- 1,600 a year, for two diagonally opposite arms of a 1 kg quadcopter.
- It takes landings and crash knocks at the arm's tip, on concrete or wet grass.
- Datum: motor axis, x outward along the arm, z up from the ground, mm.
- The arm is 5 thick. Its sides lie at y ±10.2 and its tip runs through (10, −10.2), (19.5, 5.4) and (14.4, 10.2). Each side has a notch 1.4 deep, centred on x = 0, 6.6 wide at its mouth and 4 at its floor.
- The arm has a through slot, 9 × 2.8 overall, centred at (9.9, 1.4) and turned 58° from x.
- A motor with a 30.5 base sits on the arm. Its two outer M3 screws, with 5.7 heads, come from below at (5.66, ±5.66) and should clamp this part as well.
- It must stay on when no motor is fitted.
- Our printers can't run soft filament.
- The craft's lowest screw heads hang 7.15 below the arm's underside and mustn't touch flat ground.

It has to absorb blows and spring back, so it is TPU, and at 1,600 a year from a shop that can't print soft filament it is injection moulded.

The sole is 7.6 mm deep under the arm, which keeps the 7.15 mm screw heads 0.45 mm off flat ground. It flares upward to a rim that wraps the tip with a wall about 1.9 mm thick, 0.2 mm clear of the arm. Beside the motor that wall stops 0.2 mm below the arm's top, so the motor seats on the arm alone. Round the point it rises 2 mm above the arm, cut back to a 30.8 mm circle to clear the base.

A peg 4.8 mm high, 0.3 mm wider than the arm's slot, holds the foot without a motor. Its top edge has a 0.3 mm lead-in. The two outer motor screws sit in 6.1 mm counterbores with 3 mm of TPU under their heads, so they clamp the foot and stay off the ground.

The model, in build123d:

```python
"""Foot A. For the rear left and front right arms. Its peg is pressed into the arm's slot."""

import math
from build123d import *

FOOT_HEIGHT = 7.6
ARM_T = 5
MOTOR_CIRCLE = 16
M3_LOOSE = 3.4
PLAY = 0.2
DRAFT = 0.5
PLUG_GRIP = 0.3  # a soft plug is so much wider than its opening
OUTER_R, INNER_R, LEAD_IN = 0.8, 1.2, 0.3
THROUGH = 40  # a cut that clears any small piece
PAD_HALF = 10.2
NOTCH_HALF = 8.8
PAD_START = -9.8
NOTCH_MOUTH, NOTCH_FLOOR = 3.3, 2
ARM_TIP = [(10, -PAD_HALF), (19.5, 5.4), (14.4, PAD_HALF)]
TIP_SLOT_AT, TIP_SLOT_LENGTH, TIP_SLOT_W, TIP_SLOT_ANGLE = (9.9, 1.4), 9, 2.8, 58
FOOT_RIM = [(-0.2, -10), (1.4, -12.3), (11.2, -12.3), (22.1, 5.7), (15.4, 12.3), (1.4, 12.3), (-0.2, 10)]
FOOT_SOLE = [(0.8, -6.8), (2.6, -9.3), (9.2, -9.3), (17.8, 5.1), (13.6, 9.3), (2.6, 9.3), (0.8, 6.8)]
FOOT_LIP_CUT, FOOT_LIP_H = [(17, -7.5), (12.6, -4.8), (12.6, 14), (-2, 14), (-2, -14), (17, -14)], 2
MOTOR_ROOM_D = 30.8  # the lip clears the flat base of a 2407 motor, 30.5 across at most
FOOT_PEG_H = 4.8
FOOT_GROOVE, FOOT_GROOVE_H = [(-2, -3.6), (9.5, -3.6), (13.5, -9), (22, 2.3), (11, 2.3), (9.5, 3.6), (-2, 3.6)], 3.6
FOOT_COUNTERBORE, FOOT_FLOOR_T = 6.1, 3  # for the heads of the two outer motor screws
FOOT_PANEL = (5.2, 12.5, 9.6, 1.6, 4.8)  # x from and to, floor y, z from and to


def flipped(corners, sx=1, sy=1):
    return [(sx * x, sy * y, *rest) for x, y, *rest in corners]


def four(x, y):
    return [(x, y), (-x, y), (-x, -y), (x, -y)]


def square(pitch, y=0):
    return [(a, b + y) for a, b in four(pitch / 2, pitch / 2)]


def outline(corners, outer=0, inner=0, plane=Plane.XY):
    """A sketch through the corners, rounded by outer where they point out and by inner where they point in."""
    if sum(a[0] * b[1] - a[1] * b[0] for a, b in zip(corners, corners[1:] + corners[:1])) < 0:
        corners = corners[::-1]
    points = [Vector(*corner[:2]) for corner in corners]
    with BuildSketch() as sketch:
        Polygon(*points, align=None)
        for k, (corner, point) in enumerate(zip(corners, points)):
            points_out = (point - points[k - 1]).cross(points[(k + 1) % len(points)] - point).Z > 0
            radius = corner[2] if len(corner) > 2 else outer if points_out else inner
            if radius:
                fillet(sketch.vertices().sort_by_distance(point)[0], radius)
    return plane * sketch.sketch


def block(xs, ys, zs):
    """A box between these limits."""
    return extrude(outline([(xs[0], ys[0]), (xs[1], ys[0]), (xs[1], ys[1]), (xs[0], ys[1])], plane=Plane.XY.offset(zs[0])), zs[1] - zs[0], mode=Mode.PRIVATE)


def soft_plug(opening, height):
    """A push fit for this opening, with a lead-in."""
    body = offset(opening, PLUG_GRIP / 2)
    with BuildPart() as plug:
        extrude(body, height)
        chamfer(plug.edges().group_by(Axis.Z)[-1], LEAD_IN)
    return plug.part


MOTOR_HOLES = square(MOTOR_CIRCLE / math.sqrt(2))


def arm_end():
    """The corners of the motor pad, from one side of the neck round the tip to the other."""
    side = [(PAD_START, PAD_HALF), (-NOTCH_MOUTH, PAD_HALF), (-NOTCH_FLOOR, NOTCH_HALF), (NOTCH_FLOOR, NOTCH_HALF), (NOTCH_MOUTH, PAD_HALF)]
    return [*flipped(side, sy=-1), *ARM_TIP, *side[::-1]]


def tip_slot():
    with BuildSketch() as slot:
        with Locations(TIP_SLOT_AT):
            SlotOverall(TIP_SLOT_LENGTH, TIP_SLOT_W, rotation=TIP_SLOT_ANGLE)
    return slot.sketch


seat = Plane.XY.offset(FOOT_HEIGHT)
pocket = seat * offset(outline(arm_end(), OUTER_R, INNER_R), PLAY)
peg = seat * soft_plug(tip_slot(), FOOT_PEG_H)
panel_from, panel_to, panel_floor, panel_low, panel_high = FOOT_PANEL
with BuildPart() as foot:
    loft([outline(FOOT_SOLE, OUTER_R), outline(FOOT_RIM, OUTER_R, plane=seat)], ruled=True)
    extrude(outline(FOOT_RIM, OUTER_R, plane=seat), ARM_T + FOOT_LIP_H, taper=DRAFT)
    with BuildSketch(seat.offset(ARM_T - PLAY)):
        add(outline(FOOT_LIP_CUT))
        Circle(MOTOR_ROOM_D / 2)
    extrude(amount=THROUGH, mode=Mode.SUBTRACT)
    extrude(pocket, ARM_T + FOOT_LIP_H, mode=Mode.SUBTRACT)
    add(peg)
    extrude(outline(FOOT_GROOVE), FOOT_GROOVE_H, taper=DRAFT, mode=Mode.SUBTRACT)
    with Locations(*[Plane((x, y, 0), z_dir=(0, 0, -1)) for x, y in MOTOR_HOLES if x > 0]):
        CounterBoreHole(M3_LOOSE / 2, FOOT_COUNTERBORE / 2, FOOT_HEIGHT - FOOT_FLOOR_T, FOOT_HEIGHT)
    add(block((panel_from, panel_to), (panel_floor, THROUGH), (panel_low, panel_high)), mode=Mode.SUBTRACT)

result = foot.part
```
